The rubber end seal of a linear bushing is too soft to keep its shape when it is pushed home, so it needs a stiffener moulded into its inner face. The seal snaps in through a 12.7 mm mouth and only its rubber rim may be squeezed there. Its disc is 0.65 mm thick, and its wiping lip starts at 9.6 mm diameter and must stay free to flex round an 8 mm shaft.

Once fitted, the inner face rests on a steel stop ring with an 11.0 mm bore, and the stiffener should bear on that ring. It has to bond to nitrile rubber and stay flat. Two go in each bushing, 200,000 a year.

A flat ring does the job, and a flat ring is the cheapest thing to stamp: pierce the bore, then blank the outside. Mild steel DC01 is enough, since it only backs up rubber. It is primed so that the rubber bonds.

The outside is 11.8 mm. That leaves 0.45 mm a side to the mouth, so only rubber gives on the way in, and it overlaps the stop ring by 0.4 mm a side. The bore is 10 mm, which keeps the steel 0.2 mm a side outside the root of the lip. At 0.3 mm thick it takes a little under half of the disc and leaves 0.35 mm of rubber over it.

The model, in FreeCAD:

```python
"""Seal washer."""

import FreeCAD as App
import Part
from FreeCAD import Vector

WASHER_D = 11.8
WASHER_BORE = 10
WASHER_T = 0.3

washer = Part.makeCylinder(WASHER_D / 2, WASHER_T)
washer = washer.cut(Part.makeCylinder(WASHER_BORE / 2, WASHER_T))

result = washer
Part.show(result)
```
